A lamp's burner screws into the top of its oil font through this part. Heights are from the top of the font's lid.
- Lid: 0.6 mm brass, with a neck of 23.9 mm outside radius, upright for 4.3 mm below its top, and a 44 mm hole.
- Burner: male thread 22.2 mm, 14 to the inch, on a shank 9.5 mm long below a shoulder 35 mm across. A cork ring, 31 x 24.5 x 2 mm, seals under the shoulder and is squeezed to 1.7. The burner widens to 76 mm at 7.5 mm above its shoulder.
- The shoulder should sit no higher than the lid's top, to keep the lamp low.
- Oil that drips from the burner must return to the font, and no air may stay trapped under the lid.
- A hard twist by hand is 3 N m.
- Volume: 10,000 a year.

To sit the burner low, the threaded neck turns down into the font instead of standing up. The part is drawn from 1.5 mm C260 brass, pierced and tapped.

The neck is 8 mm long. Its core is 20.8 mm, so the thread is 0.7 mm deep and leaves 0.8 mm of wall. At 3 N m the thread pulls with about 3000 / (0.2 × 22.2) = 680 N, which puts some 12 MPa on this wall.

Round the neck is a flat seat for the cork, 2.5 mm below the lid's top. Beyond it the wall rises 5 mm, which makes a dish that catches drips. A 1.5 mm hole, 16.6 mm from the centre and just outside the cork, drains the dish. It also lets out the air that would stand round the neck.

The outer edge turns down as a skirt of 24 mm inside radius, 0.1 mm clear of the lid's neck, for a soldered lap.

The model, in OpenSCAD:

```openscad
// Collar. z = 0 is the cork's seat, 2.5 mm below the top of the lid.

$fn = 96;
eps = 0.01;

COLLAR_T = 1.5;
THREAD_D = 22.2;
CORE_D = 20.8;  // a wide core, which leaves more wall in the collar
COLLAR_R = 25.5;
COLLAR_H = 5;
COLLAR_NECK_L = 8;  // a neck turned down into the font, and a drip trough round it
TROUGH_R = 18.5;
BREATHER_D = 1.5;  // drains the trough, and lets out the air that stands round the neck
BREATHER_X = 16.6;
COLLAR_FACE = [
    [CORE_D / 2, -COLLAR_NECK_L],
    [CORE_D / 2, 0, 3],
    [TROUGH_R, 0, 2],
    [21.5, COLLAR_H, 2.4],
    [COLLAR_R, COLLAR_H, 2.4],
    [COLLAR_R, -COLLAR_T],
];

// the underside of the sheet, one thickness in from the face
LEAN = COLLAR_T * tan(atan2(COLLAR_H, 21.5 - TROUGH_R) / 2);
COLLAR_BACK = [
    [CORE_D / 2 + COLLAR_T, -COLLAR_NECK_L],
    [CORE_D / 2 + COLLAR_T, -COLLAR_T, 3 - COLLAR_T],
    [TROUGH_R + LEAN, -COLLAR_T, 2 + COLLAR_T],
    [21.5 + LEAN, COLLAR_H - COLLAR_T, 2.4 - COLLAR_T],
    [COLLAR_R - COLLAR_T, COLLAR_H - COLLAR_T, 2.4 - COLLAR_T],
    [COLLAR_R - COLLAR_T, -COLLAR_T],
];

function reversed(list) = [for (i = [len(list) - 1 : -1 : 0]) list[i]];
function point(corner) = [corner[0], corner[1]];
function unit(v) = v / norm(v);

// The arc of a radius that rounds corner b between its neighbours a and c.
function fillet(a, b, c, radius) =
    let (
        u = unit(a - b),
        v = unit(c - b),
        half = acos(u * v) / 2,
        centre = b + unit(u + v) * radius / sin(half),
        start = b + u * radius / tan(half) - centre,
        from = atan2(start[1], start[0]),
        sweep = (cross(u, v) < 0 ? 1 : -1) * (180 - 2 * half),
        steps = ceil($fn * abs(sweep) / 360)
    )
    [for (i = [0 : steps])
        let (angle = from + sweep * i / steps)
        centre + radius * [cos(angle), sin(angle)]];

// The closed section through corners [r, z, radius].
module rounded(corners) {
    n = len(corners);
    polygon([
        for (i = [0 : n - 1])
            let (corner = corners[i])
            each len(corner) == 3
                ? fillet(point(corners[(i + n - 1) % n]), point(corner), point(corners[(i + 1) % n]), corner[2])
                : [corner]
    ]);
}

module collar() {
    rotate_extrude()
        rounded(concat(COLLAR_FACE, reversed(COLLAR_BACK)));
}

module holes() {
    translate([0, 0, -COLLAR_NECK_L - eps])
        linear_extrude(COLLAR_NECK_L + COLLAR_H + 2 * eps) {
            circle(d = THREAD_D);
            translate([BREATHER_X, 0])
                circle(d = BREATHER_D);
        }
}

difference() {
    collar();
    holes();
}
```
